This part closes the inboard side of a robot wheel with a motor inside, and turns with it. Along the axle from the middle of the tyre, outboard positive, the hub's open face is at -17 mm, with a 120 mm bore and six M3 threads on a 126 mm circle. Magnets begin at -10, and fixed windings reach -14 between radii 37 and 51 mm.

The cover carries a 17 × 35 × 10 mm bearing from -22 to -12, a 22 × 32 × 7 mm shaft seal from -31 to -24, and a 54 × 40 × 2.5 mm encoder ring whose face stands at -9. It turns a brake disc (-31 to -27, hole 38.15 mm across two flats) with 6 N m, inside brake plates of 45 mm bore that end at -24.5. The bearing sees 700 N, in slush. We need 600 a year.

The bearing has to run true to the magnets, so the cover is turned from 6061-T6 with its 120 mm spigot and its bearing seat cut in one grip. The spigot stops at -11.5, short of the magnets.

Slush is kept out in two places. A groove in the spigot leaves 1.2 mm for a 1.5 mm O-ring cord, and the nose holds the shaft seal. A 2 mm web separates seal and bearing and gives each its shoulder.

The windings reach -14, so I cut a pocket between the bearing boss and the spigot down to -18. That leaves 4 mm of air and a 2 mm floor. The encoder ring sits on a short register at the end of the boss.

The nose is 42 mm across, to pass the 45 mm brake plates, and two flats 38 mm apart drive the disc. They are milled with the six screw holes. Black anodising finishes it.

The model, in build123d:

```python
"""Hub cover. Carries the 6003 bearing and the lip seal; the flats on its nose drive the brake disc"""

import math
from build123d import *

CLEAR = {3: 3.4, 4: 4.5, 5: 5.5, 6: 6.6}  # ISO 273 medium
BEARING_6001, BEARING_6003, BEARING_6004 = (12, 28, 8), (17, 35, 10), (20, 42, 12)
SEAT_6001, SEAT_6003, SEAT_6004 = (size[1] / 2 - 0.01 for size in (BEARING_6001, BEARING_6003, BEARING_6004))  # N7
RIM_R = 66
RIM_LIP_R = 68
HUB_IN = -17
HUB_WALL = 2
MAGNET_R = 60
INNER_BEARING_Z = -22
COVER_BACK, SPIGOT_END, COVER_BOSS_END, COVER_BOSS_R, SPIGOT_BORE_R = -20, -11.5, -9, 23, 57
O_RING_Z = -14
O_GROOVE_R = 58.8
O_GROOVE_W = 2
NOSE_R, NOSE_END, NOSE_FLATS, NOSE_FLAT_L = 21, -32, 38, 7
SEAL, SEAL_Z = (22, 32, 7), -31  # DIN 3760
ENCODER_R = (20, 27)
COVER_SCREW_R = 63
SUBTRACT = Mode.SUBTRACT


def circle_of(count, radius, start=0):
    turns = [math.radians(start + 360 * k / count) for k in range(count)]
    return [(radius * math.cos(turn), radius * math.sin(turn)) for turn in turns]


def rod(d, z0, z1, x=0, y=0):
    return Solid.make_cylinder(d / 2, z1 - z0, Plane((x, y, z0)))


def rods(d, z0, z1, spots):
    return [rod(d, z0, z1, *spot) for spot in spots]


def block(x0, x1, y0, y1, z0, z1):
    return Solid.make_box(x1 - x0, y1 - y0, z1 - z0, Plane((x0, y0, z0)))


def turned(profile):
    """The solid of a (radius, z) profile about z."""
    return Solid.revolve(Face(Wire.make_polygon([(r, 0, z) for r, z in profile])), 360, Axis.Z)


COVER_INSIDE = [(ENCODER_R[0] - 0.5, COVER_BOSS_END), (ENCODER_R[0] - 0.03, COVER_BOSS_END - 0.5), (ENCODER_R[0] - 0.03, SPIGOT_END),
                (MAGNET_R - 0.5, SPIGOT_END), (MAGNET_R - 0.02, SPIGOT_END - 0.5), (MAGNET_R - 0.02, HUB_IN), (RIM_LIP_R, HUB_IN)]
COVER_OUTSIDE = [(NOSE_R - 0.5, NOSE_END), (NOSE_R, NOSE_END + 0.5), (NOSE_R, COVER_BACK), (RIM_LIP_R - 0.5, COVER_BACK),
                 (RIM_LIP_R, COVER_BACK + 0.5)]
COVER_WEB_R, COVER_FLOOR = 14.5, COVER_BACK + HUB_WALL
COVER_BEARING_SEAT = [(SEAT_6003 + 0.5, COVER_BOSS_END), (SEAT_6003, COVER_BOSS_END - 1),
                      (SEAT_6003, INNER_BEARING_Z), (COVER_WEB_R, INNER_BEARING_Z)]
COVER_SEAL_SEAT = [(SEAL[1] / 2 + 0.4, NOSE_END), (SEAL[1] / 2, SEAL_Z), (SEAL[1] / 2, SEAL_Z + SEAL[2]), (COVER_WEB_R, SEAL_Z + SEAL[2])]


def make_ring(bore, d, length, z=0):
    with BuildPart() as ring:
        add(turned([(bore / 2, z), (d / 2, z), (d / 2, z + length), (bore / 2, z + length)]))
    return ring.part


with BuildPart() as cover:
    add(turned([*COVER_OUTSIDE, *COVER_INSIDE[::-1], *COVER_BEARING_SEAT, *COVER_SEAL_SEAT[::-1]]))
    add(make_ring(2 * O_GROOVE_R, 2 * RIM_R, O_GROOVE_W, O_RING_Z - O_GROOVE_W / 2), mode=SUBTRACT)
    add(make_ring(2 * COVER_BOSS_R, 2 * SPIGOT_BORE_R, SPIGOT_END - COVER_FLOOR, COVER_FLOOR), mode=SUBTRACT)
    with PolarLocations(0, 2):
        add(block(-NOSE_R, NOSE_R, NOSE_FLATS / 2, NOSE_R + 1, NOSE_END, NOSE_END + NOSE_FLAT_L), mode=SUBTRACT)
    add(rods(CLEAR[3], COVER_BACK, HUB_IN, circle_of(6, COVER_SCREW_R)), mode=SUBTRACT)

result = cover.part
```
